- Holds two oiled felts against the guide rods at each end of a carriage, to keep dust off the rollers.
- Datum: the beam's underside and its middle plane.
- Rods: 10 mm, centres 86 mm up and 21 mm either side. The beam's head, which holds them, is 46 mm wide and 94 mm high; its body is 70 mm high.
- Belt: 32 mm wide, its back 105 mm up.
- Hexagon keys for the belt's tension screws must pass at 111 mm up, 8 mm either side.
- Felts: 8 mm thick, 14 mm high, from 24 to 54 mm either side, level with the rods. A 1.5 mm plate shuts them in from the carriage's side.
- Carriage end: 130 mm wide, from 72 to 125 mm up, with M4 threads 110 mm up, 35 mm either side.
- Room: 22 mm beyond the carriage's end, plate included.
- Oil is added from outside through M3 nipples. 300 a year.

This cap runs close to hardened rods, so it is acetal, which would not score them if it touched. The belt in its opening is clamped to the carriage and travels with the cap. At 300 a year it is milled from plate.

It is a 130 mm wide arch, 14 mm thick, which with the 1.5 mm plate keeps 6.5 mm of the room free. The opening steps inward as it rises. It clears rods and beam head by 1 mm and the belt by 2 mm, or 1.4 mm at the opening's rounded corners, then narrows to 27 mm for the keys. Belt tension can thus be set with the cap in place. Above that notch 8.5 mm of material joins the two legs.

One pocket, 8 mm deep, is milled across the back for both felts, with 3.5 mm corner radii for the cutter. The 6 mm left in front take the M3 threads, which open straight into the felts' pocket. The M4 screw heads are sunk 6 mm.

The part in CadQuery (millimetres):

```python
"""Wiper cap."""

import cadquery as cq

CLEARANCE = {4: 4.5, 5: 5.5, 6: 6.6, 8: 9}
COUNTERBORE = {4: 8, 5: 10, 6: 11, 8: 15}


def pm(v, about=0):
    return about - v, about + v


HEAD_H = 94
ROD_D = 10
ROD_Y = 21
ROD_Z = 86
BELT_W = 32
PULLEY_D = 84.1
AXLE_Z = 61
BELT_ROOT = AXLE_Z + PULLEY_D / 2
CAR_W = 130
CAR_LOW = 72
CAR_TOP = 125
CAR_R = 2
TENSION_Y = 8
TENSION_Z = 111
WIPER_T = 14
WIPER_GAP = 1
WIPER_SCREW = (35, 110)
NIPPLE_Y = 46
FELT_T, FELT_H, FELT_Y, FELT_R = 8, 14, (24, 54), 3.5


def window(us, vs, depth, r):
    return (
        cq.Workplane("YZ")
        .center(sum(us) / 2, sum(vs) / 2)
        .rect(us[1] - us[0], vs[1] - vs[0])
        .extrude(depth)
        .edges("|X")
        .fillet(r)
    )


def wiper_section():
    rods, belt, keys = ROD_Y + ROD_D / 2 + WIPER_GAP, BELT_W / 2 + 2, TENSION_Y + 5.5
    section = window(pm(CAR_W / 2), (CAR_LOW, CAR_TOP), WIPER_T, CAR_R)
    for y, z in ((rods, HEAD_H + WIPER_GAP), (belt, BELT_ROOT + 4), (keys, TENSION_Z + 5.5)):
        section = section.cut(window(pm(y), (0, z), WIPER_T, FELT_R))
    return section


outside = cq.Workplane("YZ", origin=(WIPER_T, 0, 0))

result = (
    wiper_section()
    .cut(window(pm(FELT_Y[1]), pm(FELT_H / 2, ROD_Z), FELT_T, FELT_R))
    .copyWorkplane(outside)
    .pushPoints([(y, WIPER_SCREW[1]) for y in pm(WIPER_SCREW[0])])
    .cboreHole(CLEARANCE[4], COUNTERBORE[4], 6)
    .copyWorkplane(outside)
    .pushPoints([(y, ROD_Z) for y in pm(NIPPLE_Y)])
    .hole(3)
)
```
